Plastic wear pads guide a telescopic boom section inside a steel collar. As fitted, 1.6 mm is left between the collar and the back of the upper pad, and the same at the lower one. This part fills it so that less than 0.4 mm of play remains, and more are added as the pad wears.

Measured inward from the collar's mouth, the pocket is 65 mm deep, and its flat is 108 mm wide between rounded corners. A steel block that retains the pad stands in the middle of the pocket, 48 mm wide, from 2 to 22 mm in. It can be unbolted, but the boom stays assembled.

The pad presses with up to 54 kN, in rain. New machines need 100 a year.

The shim must slide in from the mouth, so it is a flat sheet. Its notch is open toward the mouth and cannot pass the retaining block, so the block is unbolted first and goes back into the notch afterwards. It is 304 stainless, 1.21 mm thick and cut by laser. That leaves 0.39 mm of the 1.6 mm gap. Painted or plain steel could rust in the wet pocket and lift the pad.

It measures 64.5 x 107.95 mm, nearly the whole flat, so the pad is backed almost everywhere. Less the notch, the area is about 5,900 mm², and 54 kN makes 9 MPa.

The notch is 48.5 mm wide and 22 mm deep, with 0.25 mm free round the retaining block. The block then holds the shim in place as well as the pad. Corners of 2 mm radius help it enter.

The model, in build123d:

```python
"""Outer pad shim."""

from build123d import *

MID = (107.95, 139.7)
COLLAR_L = 90
COLLAR_LAP = 25
PAD_SHIM_T = 1.21
MOUTH_PAD_L = 64.5
MOUTH_KEEPER, MOUTH_KEEPER_X, MOUTH_KEEPER_R, NOTCH_PLAY = (20, 48), 12, 2, 0.25  # from the mouth; it lies in a notch of the pad and its shim
MOUTH_PAD_X = (COLLAR_L - COLLAR_LAP) / 2  # from the mouth


def keeper_notch():
    """About the middle of a mouth pad: the room for its keeper, open toward the mouth."""
    with BuildSketch() as sketch:
        with Locations((-MOUTH_PAD_X, 0)):
            RectangleRounded(2 * (MOUTH_KEEPER_X + NOTCH_PLAY) + MOUTH_KEEPER[0], MOUTH_KEEPER[1] + 2 * NOTCH_PLAY, MOUTH_KEEPER_R)
    return sketch.sketch


width = MID[0]

with BuildPart() as shim:
    with BuildSketch():
        RectangleRounded(MOUTH_PAD_L, width, 2)
        add(keeper_notch(), mode=Mode.SUBTRACT)
    extrude(amount=PAD_SHIM_T)

result = shim.part
```
